- Closes the disc end of a tube mixer's housing and carries its gear motor. Leaking tubes drip on it.
- Datum: pivot axis, x toward the cover, y across the housing.
- Housing body: a U-section 167 mm wide outside, its back at x -87 with 3 mm outside corners. The plate closes this whole end.
- Cover: the rim of its lip runs from (22.2, -83.5) through (92, 12.6) to (92, 83.5). A seal strip, 6 mm wide along x, must lie on the plate under that lip.
- Motor, 0.8 kg: shaft at (44, 0), with a 24 mm boss round it. Four M4 threads on a 70 mm circle centred at (49.9, 8.1), the first at 9 degrees from x.
- Loads through the motor: 1.4 N m of torque, and 2 N m of bending when a tube is pressed in.
- 3,000 a year.

Drips decide the form: one flat sheet with no opening except those for the motor. It is laser-cut from 1.5 mm DC01 steel and welded to the body along its edge, which follows the body's outside and its 3 mm corners, so the seam can be made tight all along.

Toward the cover the edge runs parallel to the lip's rim, 7 mm further along x. That leaves 0.5 mm on each side of the 6 mm seal strip. The plate measures 186 × 167 mm overall.

The shaft opening is 24.6 mm, 0.3 mm clear all round the boss. Drips would run through that gap and the screw holes to the live parts inside, so the motor's face must be bedded in sealant against the back of the plate, all round the boss and each screw hole. The four screw holes are 4.5 mm, so the boss and the screws don't fight over position. The screws form a square of 49.5 mm, and 2 N m of bending pulls each with only 2,000 / (2 × 49.5) = 20 N.

The model, in CadQuery:

```python
"""Drive plate."""

from math import radians, tan
import cadquery as cq

M4_CLEAR = 4.5
SHEET_T, SHEET_BEND = 1.5, 1.5
BODY_W = 167
BACK_X = -87
SHAFT_X = 44
GEARBOX_OFF = 10
GEARBOX_PCD = 70
GEARBOX_BOSS = 24
COVER_W = 173
LIP_H = 26
FRONT_X, TOP_X, SLOPE = 46, 118, 36  # the cover's outer edge, LIP_H above the lip's rim: its x at the near side (-y) and on top, and its slope in degrees
CREASE_Y = -COVER_W / 2 + (TOP_X - FRONT_X) / tan(radians(SLOPE))
LIP_LAP = 7
# on the shaft's axis, turned by the cover's slope; the motor's body is offset from the shaft along this y
MOTOR_AT = cq.Workplane("XY", origin=(SHAFT_X, 0, 0)).transformed(rotate=(0, 0, -SLOPE))


def lip_line(depth, half=BODY_W / 2):
    """The rim of the cover's end wall from the near side to the far side, moved into the cover by depth."""
    x = TOP_X - LIP_H + depth
    return [(x - (CREASE_Y + half) * tan(radians(SLOPE)), -half), (x, CREASE_Y), (x, half)]


def end_plate():
    """An end plate covers the whole section of the chassis, and reaches under the cover's lip."""
    return (
        cq.Workplane("XY")
        .polyline([(BACK_X, -BODY_W / 2), *lip_line(LIP_LAP), (BACK_X, BODY_W / 2)])
        .close()
        .extrude(SHEET_T)
        .edges("|Z and <X")
        .fillet(SHEET_BEND + SHEET_T)
    )


plate = (
    end_plate()
    .copyWorkplane(MOTOR_AT)
    .circle(GEARBOX_BOSS / 2 + 0.3)
    .cutBlind(SHEET_T)
    .copyWorkplane(MOTOR_AT)
    .center(0, GEARBOX_OFF)
    .polarArray(GEARBOX_PCD / 2, 45, 360, 4)
    .circle(M4_CLEAR / 2)
    .cutBlind(SHEET_T)
)

result = plate
```
